- Needed: 300 a year, two in each take-out robot. One drives the sideways travel, one a lifting arm.
- Reducer: shaft 20 mm, with a 6 mm key that needs 2.8 mm depth in the hub. All distances here are from the reducer's mounting face. The shaft's collar ends at 4 mm, the shaft at 39.5 mm.
- Mounting plate: up to 16 mm thick, with a 38 mm hole round the shaft.
- Rack: module 2, straight teeth, hardened, 24 mm wide. It lies from 24 to 48 mm on one drive and from 22 to 46 mm on the other.
- An end washer and centre screw hold the pinion on; they need 4 mm, and the nearest obstacle is at 46 mm.
- Load: 55 N m at peak, both ways. The rack must get at least 2,200 N.
- Speed: 1.5 m/s with the shaft at no more than 750 rev/min.

Torque and thrust allow a radius of 55 / 2,200 = 25 mm at most, and the speed asks for at least 19 mm. With module 2, 24 teeth give 24 mm: 2,300 N, at about 600 rev/min.

The teeth don't fit through the plate's 38 mm hole. A 32 mm hub passes it with 3 mm all round, and the teeth start at 20 mm and end at 40 mm. That leaves 16 mm of engagement on the less favourable drive. Tooth root stress at peak is about 2,300 / (16 · 2 · 0.34) ≈ 210 MPa.

C45 suits this: it is turned, broached and hobbed, then the teeth are induction hardened to run against the hardened rack. The bore is ground afterwards, so that it is true.

The keyway runs the full 36 mm. In the hub it leaves about 3 mm of wall at its corners, and a small fillet eases the step from hub to teeth.

CAD program (CadQuery, mm):

```python
"""Large pinion. The reducer's mounting face is z = 0, and the brief's distances from it run along -z."""

import math
import cadquery as cq

d, collar, length = 20, 4, 36  # shaft's diameter, collar's end, pinion's length
key = (6, 2.8)  # DIN 6885: width, keyway's depth in the hub
module, teeth, face, hub = 2, 24, 20, 32
HUB_FILLET = 0.8
KEYWAY_CORNER = 0.5

radius, end = module * teeth / 2, -collar - length
base, root, tip = radius * math.cos(math.radians(20)), radius - 1.25 * module, radius + module
shoulder = end + face


def flank(r, tooth, hand):
    roll = math.acos(min(base / r, 1))
    half = math.pi / 2 / teeth + math.tan(math.radians(20)) - math.radians(20) - math.tan(roll) + roll
    angle = 2 * math.pi * tooth / teeth + hand * half
    return r * math.cos(angle), r * math.sin(angle)


profile = cq.Workplane("XY", origin=(0, 0, end)).moveTo(*flank(root, 0, -1))
for k in range(teeth):
    profile = (
        profile
        .lineTo(*flank(base, k, -1))
        .threePointArc(flank(radius, k, -1), flank(tip, k, -1))
        .threePointArc(flank(tip, k, 0), flank(tip, k, 1))
        .threePointArc(flank(radius, k, 1), flank(base, k, 1))
        .lineTo(*flank(root, k, 1))
        .threePointArc(flank(root, k + 0.5, 0), flank(root, k + 1, -1))
    )

part = (
    profile.close().extrude(face)
    .faces(">Z").workplane().circle(hub / 2).extrude(length - face)
    .edges(cq.selectors.NearestToPointSelector((0, 0, shoulder))).fillet(HUB_FILLET)
    .faces(">Z").workplane().hole(d)
    .faces(">Z").edges(cq.selectors.RadiusNthSelector(0)).chamfer(0.5)
)

# Width and depth by DIN 6885. The corners are drawn rounder than its 0.25 at most, and clear the key's chamfer; a standard broach's corners do as well.
keyway = (
    cq.Workplane("XY", origin=(0, 0, end))
    .box(d / 2 + key[1], key[0], length, centered=(False, True, False))
    .edges("|Z").fillet(KEYWAY_CORNER)
)

result = part.cut(keyway)
```
